- Closes the battery bay in a robotic mower's tail, keeps hose water out and holds the 430 g pack in its socket.
- Datum: the bay's rear flange face and the bay's centre; rearward, upward and sideways.
- Bay: four bosses with 2.8 mm pilot holes at ±43 mm sideways, 22 mm below and 25 mm above centre.
- A foam gasket, 3 mm thick, lies on the flange with 7 mm holes at the bosses. It seals at 30% squeeze.
- Body opening: 101.2 mm wide, from 31.6 mm below to 38.6 mm above centre.
- Pack: two rubber buffers on its end, ±16 mm sideways, with tips 0.8 mm inside the flange. They want 0.6 mm of squeeze. Its pull grip reaches 5.7 mm behind the flange, ±9 mm sideways.
- The owner opens it with a screwdriver.
- Sun and rain; 100,000 a year.

The seal must not depend on how hard the owner turns the screws. Four collars of 6.6 mm therefore pass through the gasket and land on the flange. They stand 2.1 mm ahead of the sealing face, which squeezes the 3 mm foam by 0.9 mm.

The hatch is a shallow box, 100 × 69 mm, with 0.6 mm of gap to the body. Its hollow gives room for the pack's grip. Two ribs, 2 mm thick and 16 mm either side of the centre, reach 1.4 mm into the bay and press each buffer by 0.6 mm.

I choose ASA for the sun, injection moulded with walls of 2.6 to 2.8 mm. The screws, 3.5 × 13 mm, sit in wells with 2.4 mm behind the sealing face under each head. The outer face leans rearward as it rises and then turns back near the top.

CAD program (build123d, mm):

```python
"""Battery hatch. x runs rearward and z up; the bay's flange face lies at x = 96, and the bay's centre at y = 0, z = 143."""

import math
from build123d import *

MEDIUM = (3.5, 13, 2.8, 4, 7.4)
SEAT_T = 2.4
BAY = (2, 96, 33.2, 21)
BAY_Z = 143
HATCH, HATCH_SCREWS, GASKET_T, GASKET_SQUEEZE = (50, 112, 181), [(43, 121), (43, 168)], 3, 0.9
HATCH_PROFILE = [(90, 105), (101.3, 105), (110.5, 170), (102, 183), (90, 183)]
PACK, PACK_X, BUFFER_Y, BUFFER_H = (86, 64, 39.6), BAY[0] + 4.2, 16, 3
TOP, FRONT = Plane.XY, Plane.YZ
SIDE = Plane.XZ  # u is x, v is z, and the height runs toward -y
UP = (0, 0, 1)
AFT = (1, 0, 0)


def tan(degrees):
    return math.tan(math.radians(degrees))


def box(u0, u1, v0, v1, radius=0):
    return [(u0, v0, radius), (u1, v0, radius), (u1, v1, radius), (u0, v1, radius)]


def grown(corners, by):
    """The outline moved outward; its radii follow."""
    points = [Vector(c[0], c[1]) for c in corners]
    hand = math.copysign(1, sum(a.cross(b).Z for a, b in zip(points, points[1:] + points[:1])))
    moved = []
    for k, point in enumerate(points):
        a, b = (point - points[k - 1]).normalized(), (points[(k + 1) % len(points)] - point).normalized()
        point = point + Vector(a.Y + b.Y, -a.X - b.X) * (hand * by / (1 + a.dot(b)))
        radius = corners[k][2] if len(corners[k]) > 2 else 0
        moved.append((point.X, point.Y, radius and max(radius + by * hand * math.copysign(1, a.cross(b).Z), 0.2)))
    return moved


def loop(corners, plane=TOP, height=0):
    points = [plane.from_local_coords((c[0], c[1], height)) for c in corners]
    turns = []
    for k, point in enumerate(points):
        radius = corners[k][2] if len(corners[k]) > 2 else 0
        a, b = (points[k - 1] - point).normalized(), (points[(k + 1) % len(points)] - point).normalized()
        half = math.radians(a.get_angle(b)) / 2
        back, crown = radius / math.tan(half), radius / math.sin(half) - radius
        turns.append((point + a * back, point + (a + b).normalized() * crown, point + b * back) if radius else (point,))
    edges = []
    for turn, following in zip(turns, turns[1:] + turns[:1]):
        if len(turn) == 3:
            edges.append(Edge.make_three_point_arc(*turn))
        if (turn[-1] - following[0]).length > 1e-6:
            edges.append(Edge.make_line(turn[-1], following[0]))
    return Wire(edges)


def prism(corners, start, end, draft=0, plane=TOP):
    """The outline at height start, drawn to height end; it narrows by the draft, or widens if that is negative."""
    if not draft:
        return Solid.extrude(Face(loop(corners, plane, start)), plane.z_dir * (end - start))
    far_end = grown(corners, -abs(end - start) * tan(draft))
    return Solid.make_loft([loop(corners, plane, start), loop(far_end, plane, end)], ruled=True)


def peg(at, d, length, draft=0, way=UP):
    """A round pin of diameter d at its root, narrowing by the draft."""
    root = Plane(origin=at, z_dir=way)
    return Solid.make_cone(d / 2, d / 2 - length * tan(draft), length, root) if draft else Solid.make_cylinder(d / 2, length, root)


def cut(*tools):
    add(list(tools), mode=Mode.SUBTRACT)


def trim(tool):
    add(tool, mode=Mode.INTERSECT)


def common(a, b):
    return Compound(a.intersect(b).solids())


def sharp_edges(solid, inside=True):
    """Its inside corners, or else its outside ones."""
    found, faces = [], {}
    for face in solid.faces():
        for edge in face.edges():
            faces.setdefault(edge, []).append(face)
    for edge, pair in faces.items():
        a, b = (face.normal_at(edge @ 0.5) for face in (pair[0], pair[-1]))
        if a.get_angle(b) > 30 and solid.is_inside(edge @ 0.5 + (a - b) * 0.05) == inside:
            found.append(edge)
    return found


def hatch_outline(out=0):
    return grown(box(-HATCH[0], HATCH[0], HATCH[1], HATCH[2], 7), out)


HATCH_SEAT, HATCH_COLLAR = BAY[1] + GASKET_T - GASKET_SQUEEZE, 6.6  # collars through the foam gasket set its squeeze

screws = [(side * y, z) for y, z in HATCH_SCREWS for side in (-1, 1)]
with BuildPart() as hatch:
    add(prism(hatch_outline(), HATCH_SEAT, 115, 1.5, FRONT))
    cut(common(prism(hatch_outline(-2.8), HATCH_SEAT, 115, 1.5, FRONT), prism(grown(HATCH_PROFILE, -2.6), -60, 60, plane=SIDE)))
    fillet(sharp_edges(hatch.solid()), 1.3)
    add([peg((HATCH_SEAT, y, z), 11.6, 14, -1, AFT) for y, z in screws])
    add([peg((BAY[1], y, z), HATCH_COLLAR, GASKET_T, way=AFT) for y, z in screws])
    add([prism(box(y - 1, y + 1, BAY_Z - 12, BAY_Z + 14), 110, PACK_X + PACK[0] + 0.8 * BUFFER_H, 0.6, FRONT) for y in (-BUFFER_Y, BUFFER_Y)])  # they press the pack into its socket
    trim(prism([(HATCH_PROFILE[0][0] - 5, HATCH_PROFILE[0][1]), *HATCH_PROFILE[1:]], -60, 60, plane=SIDE))
    cut(*[peg((HATCH_SEAT + SEAT_T, y, z), 7.6, 14, -1, AFT) for y, z in screws], *[peg((BAY[1] - 1, y, z), MEDIUM[3], 6, way=AFT) for y, z in screws])

result = hatch.part
```
